- One of two supports, left and right, for the steel deck under which a forklift's steered drive wheel hangs.
- Datum: the deck's underside is z = 0, the chassis wall's flat inner face y = 0, and x runs along the wall from the foremost deck screw.
- The deck is 20 mm thick and held by three M12 × 40 screws from above, at x = 0, 150 and 300 and y = 20.
- The wheel pushes the deck **up** at x = 250: 4 kN a side, 8 kN over bumps.
- Counterweights are lowered past it: keep within 45 mm of the wall and 55 mm below the deck.
- The deck comes out for service. Indoors; 400 a year.

Because the wheel lifts the deck, the screws work in tension and the ledge is mainly a long nut. The wheel stands 100 mm behind the middle screw, so they don't share its push evenly: at 8 kN, under a stiff deck, the rear screw takes 5.3 kN, the middle one 2.7 kN and the front one next to nothing. 5.3 kN is 63 N/mm² in an M12, which is little. The screws reach 20 mm below the deck, so the M12 threads are cut 24 mm deep.

A 40 mm square bar gives that depth with solid steel left under the drill's point, puts the screws on its middle, and stays inside the 45 mm that the counterweights leave. An angle of thin plate would need weld nuts and would bend at its corner.

The bar is sawn to 360 mm, which leaves 30 mm beyond each end screw, then drilled and tapped. Plain S235 welds easily to the wall.

The model, in build123d:

```python
"""Deck ledge. z = 0 is its top, against the deck, and y = 0 its middle, 20 mm from the wall. x points forward from the truck's load axle: the brief's x = 0 is -900 here, and its x runs the other way."""

import math
from build123d import *

PITCH = {3: 0.5, 4: 0.7, 5: 0.8, 6: 1, 8: 1.25, 10: 1.5, 12: 1.75, 16: 2, 18: 1.5, 24: 3}
RUN_OUT = 2.5  # pitches of drilled hole under a blind thread
LEDGE, LEDGE_X = 40, (-1230, -870)
DECK_BOLTS = (-1200, -1050, -900)


def path(points, close=False):
    """Lines through (x, y), rounded where a point has a radius as its third number."""
    spots, spans = [Vector(p[0], p[1]) for p in points], []
    for k, p in enumerate(spots):
        radius = points[k][2] if len(points[k]) > 2 and (close or 0 < k < len(spots) - 1) else 0
        if not radius:
            spans.append((p, None, p))
            continue
        a, b = (spots[k - 1] - p).normalized(), (spots[(k + 1) % len(spots)] - p).normalized()
        half = math.radians(a.get_angle(b)) / 2
        spans.append((p + a * (radius / math.tan(half)), p + (a + b).normalized() * (radius / math.sin(half) - radius), p + b * (radius / math.tan(half))))
    edges = []
    for k, (start, middle, end) in enumerate(spans):
        following = spans[(k + 1) % len(spans)][0]
        if middle is not None:
            edges.append(Edge.make_three_point_arc(start, middle, end))
        if (close or k < len(spans) - 1) and (following - end).length > 1e-6:
            edges.append(Edge.make_line(end, following))
    return Wire(edges)


def outline(*points):
    """A flat face within the points, looking up."""
    area = sum(a[0] * b[1] - a[1] * b[0] for a, b in zip(points, points[1:] + points[:1]))
    return Face(path(points if area > 0 else points[::-1], close=True))


def oblong(xs, ys, radius=0):
    return outline((xs[0], ys[0], radius), (xs[1], ys[0], radius), (xs[1], ys[1], radius), (xs[0], ys[1], radius))


class Tapped(BasePartObject):
    """A blind metric thread, with its tap drill running on below it."""

    def __init__(self, d, depth):
        core, end = (d - PITCH[d]) / 2, depth + RUN_OUT * PITCH[d]
        super().__init__(Solid.revolve(Plane.XZ * outline((0, 0), (d / 2, 0), (d / 2, -depth), (core, -depth), (core, -end), (0, -end - 0.6 * core)), 360, Axis.Z), mode=Mode.SUBTRACT)


class Block(BasePartObject):
    """A box between two values on each axis."""

    def __init__(self, xs, ys, zs, radius=0, mode=Mode.ADD):
        super().__init__(Solid.extrude(Pos(0, 0, min(zs)) * oblong(sorted(xs), sorted(ys), radius), (0, 0, abs(zs[1] - zs[0]))), mode=mode)


with BuildPart() as ledge:
    Block(LEDGE_X, (-LEDGE / 2, LEDGE / 2), (-LEDGE, 0))
    with Locations(*[(x, 0) for x in DECK_BOLTS]):
        Tapped(12, 24)

result = ledge.part
```
